The insulating shaft of a hand-worked 690 V switch stops short of the left end plate, which is earthed steel with a 25.3 mm hole. This piece finishes the shaft there, turns with it and fills the hole. Measured inward from the plate's inner face, the housing's 35.2 mm bore begins at 4.4 mm; the last rotor's plug reaches from 18.2 back to 5.6 mm and has six teeth 6 mm wide, 22 mm at the root and 27 mm over the tips, all measured at the plug's end; from there its sides widen by 0.55° each. The plate is 2 mm thick, and nothing should stand out beyond it. The piece carries no drive, only its own friction through 90° of travel, and must stay in place between housing and plate. 20,000 a year are wanted.

No drive passes through it, but it lies between live parts and earthed steel, so it is compression moulded in BMC, parted at its collar.

A 35 mm journal runs in the housing bore. Inside it is a socket for the rotor's plug, 12.6 mm deep with 0.06 mm play a flank, so the piece turns with the shaft without a fastener. About 3.6 mm of wall remains round the teeth at the mouth.

A 38 mm collar, 3.6 mm thick, is larger than both the bore and the plate's hole. It is trapped between them with 0.4 mm clear on each side. Outside it, a 24.9 mm stub fills the hole and ends 1 mm below the plate's outer face. A slot 10 mm wide crosses the stub and runs into the collar, leaving a 2.5 mm floor above the socket.

CAD program (FreeCAD, mm):

```python
"""Shaft end. Turns with the last rotor's plug and closes the bore of the left plate.

Z = 0 is the collar's inner face, 4 mm inward from the plate's inner face, and Z points inward.
"""

import FreeCAD as App
import Part
from FreeCAD import Vector
from math import cos, radians, sin, sqrt, tan

PITCH = 44
THROW = 45  # each side of 0
POSE = -THROW  # the shaft as drawn, at one end of its 90 degrees of travel; sets the slot's angle
DRAFT = 0.75
WIDTH = 168
END_WEB = 1.5 * PITCH
JOURNAL = 35
STUB_D = 24.9
STUB_SLOT = 10
END_COLLAR_AT = END_WEB + 12  # the shaft end's collar lies behind the left plate
ROTOR_D = 38
DRIVE_DRAFT = 0.55  # little draft on driving faces, for little backlash
SPLINE_ROOT, SPLINE_D, SPLINE_W, SPLINE_TEETH, SPLINE_PLAY = 22, 27, 6, 6, 0.06  # the poles switch within 0.6 degrees
SPLINE_FLOOR, ROTOR_END = 11, 23.6  # from the middle of a pole
SPLINE_L = ROTOR_END - SPLINE_FLOOR
SPLINE_FILLET = 0.5
END_GAP = 0.4
PLATE_T = 2
PLATE_AT = WIDTH / 2 - PLATE_T
Z = Vector(0, 0, 1)


def slope(depth, angle=DRAFT):
    return depth * tan(radians(angle))


def pin(d, start, end):
    """A round boss from z = start to z = end, where it has narrowed to d."""
    length = abs(end - start)
    return Part.makeCone(d / 2 + slope(length), d / 2, length, Vector(0, 0, start), Z if end > start else -Z)


def splined(grow=0, lean=0):
    """The section of the shaft's couplings, grown all round, then with its sides leaned in."""
    root = SPLINE_ROOT / 2 + grow - lean
    tip = SPLINE_D / 2 + grow - lean
    side = SPLINE_W / 2 + grow - lean
    inner, outer = SPLINE_FILLET + lean, SPLINE_FILLET - lean  # fillets at a tooth's foot and head

    # One side of the tooth on +x, from the root circle to the tip circle
    foot = Vector(sqrt((root + inner) ** 2 - (side + inner) ** 2), -side - inner, 0)
    head = Vector(sqrt((tip - outer) ** 2 - (side - outer) ** 2), -side + outer, 0)
    to_root = (Vector(0, 1, 0) - foot * (1 / foot.Length)).normalize()
    to_tip = (Vector(0, -1, 0) + head * (1 / head.Length)).normalize()
    flank = [
        foot * (root / (root + inner)),
        foot + to_root * inner,
        Vector(foot.x, -side, 0),
        Vector(head.x, -side, 0),
        head + to_tip * outer,
        head * (tip / (tip - outer)),
    ]
    other = [Vector(p.x, -p.y, 0) for p in reversed(flank)]

    step = 360 / SPLINE_TEETH
    gap = Vector(root * cos(radians(step / 2)), root * sin(radians(step / 2)), 0)
    following = App.Rotation(Z, step).multVec(flank[0])
    tooth = flank + [Vector(tip, 0, 0)] + other + [gap, following]

    edges = []
    for i in range(SPLINE_TEETH):
        turn = App.Rotation(Z, i * step)
        p = [turn.multVec(v) for v in tooth]
        edges += [
            Part.Arc(p[0], p[1], p[2]).toShape(),
            Part.LineSegment(p[2], p[3]).toShape(),
            Part.Arc(p[3], p[4], p[5]).toShape(),
            Part.Arc(p[5], p[6], p[7]).toShape(),
            Part.Arc(p[7], p[8], p[9]).toShape(),
            Part.LineSegment(p[9], p[10]).toShape(),
            Part.Arc(p[10], p[11], p[12]).toShape(),
            Part.Arc(p[12], p[13], p[14]).toShape(),
        ]
    return Part.Wire(edges)


def spline(start, play=0):
    """A moulded plug, or with play the room for it, from z = start downward."""
    lean = slope(SPLINE_L, DRIVE_DRAFT)
    floor = splined(play + lean, lean).translated(Vector(0, 0, start - SPLINE_L))
    opening = splined(play + lean).translated(Vector(0, 0, start))
    return Part.makeLoft([floor, opening], True, True)


mouth = END_COLLAR_AT + ROTOR_END - 2 * PITCH
collar, face = END_COLLAR_AT + END_GAP - PLATE_AT, END_COLLAR_AT + 1 - WIDTH / 2

# The slot narrows toward its floor
slot_floor = -1.5
wide = STUB_SLOT / 2
narrow = wide - slope(slot_floor - face)
profile = Part.makePolygon([
    Vector(-ROTOR_D, -wide, face),
    Vector(-ROTOR_D, wide, face),
    Vector(-ROTOR_D, narrow, slot_floor),
    Vector(-ROTOR_D, -narrow, slot_floor),
    Vector(-ROTOR_D, -wide, face),
])
slot = Part.Face(profile).extrude(Vector(2 * ROTOR_D, 0, 0))
slot = slot.rotated(Vector(0, 0, 0), Z, -POSE)

end = pin(JOURNAL - 2 * slope(mouth), 0, mouth)
end = end.multiFuse([pin(ROTOR_D, 0, collar), pin(STUB_D, collar, face)]).removeSplitter()
end = end.cut(spline(mouth, SPLINE_PLAY))
end = end.cut(slot)

result = end
Part.show(result)
```
